Two jaws of a carton clamp are each pulled by an air cylinder. I want a rocking link between them, so that they always move equally and the carton stays in the middle.

The link turns on a fixed screw with a 16 mm shoulder, 20 mm long, between the frame above and the screw's head below; a bronze bush 16 x 20 x 16 is to hand. With the pads on the carton, the jaws' pins lie at (118.3, 40.4) and (-118.3, -40.4) mm from the pivot. Rods with 138 mm between eyes join them to the link from below, on 8 mm shoulder screws with M6 threads. The rods should stay nearly in line with the travel, which is x: 10 mm further in and 40 out. If one cylinder fails, up to the other's full 1,050 N goes through the link. 400 a year.

With the rods parallel to the travel, the link's pins fall at (-19.7, 40.4) and opposite, a radius of 45 mm. Over the 50 mm stroke a pin then swings from about 131° to 63°, and a rod tilts by at most 7 mm in its 138.

The rest is a flat bar, 114 x 34 mm, laser-cut from 19.05 mm aluminium 6061-T6. That thickness leaves 0.95 mm of play on the 20 mm shoulder, encloses the whole bush, and gives the M6 screws a full thread.

If one cylinder fails, 1,050 N at 45 mm bends the section beside the 20 mm bush hole with 47 N m, which is 16 MPa. The bush hole is reamed, since the bush is pressed into it. How exactly the jaws centre depends on its place midway between the M6 holes, so all three are drilled in one set-up. The two M6 holes are tapped through.

CAD program (CadQuery, mm):

```python
"""Centring link, with the pivot at the origin. x runs along the link, not along the travel; with the pads on the carton, the link stands turned by 116 degrees from this."""

import cadquery as cq

LINK_R = 45
LINK_T = 19.05
LINK_BUSH_D = 20

result = (
    cq.Workplane("XY")
    .box(2 * (LINK_R + 12), 2 * 17, LINK_T, centered=(True, True, False))
    .edges("|Z")
    .fillet(12)
    .faces(">Z")
    .workplane(origin=(0, 0, LINK_T))
    .hole(LINK_BUSH_D)
    .pushPoints([(-LINK_R, 0), (LINK_R, 0)])
    .hole(6)
)
```
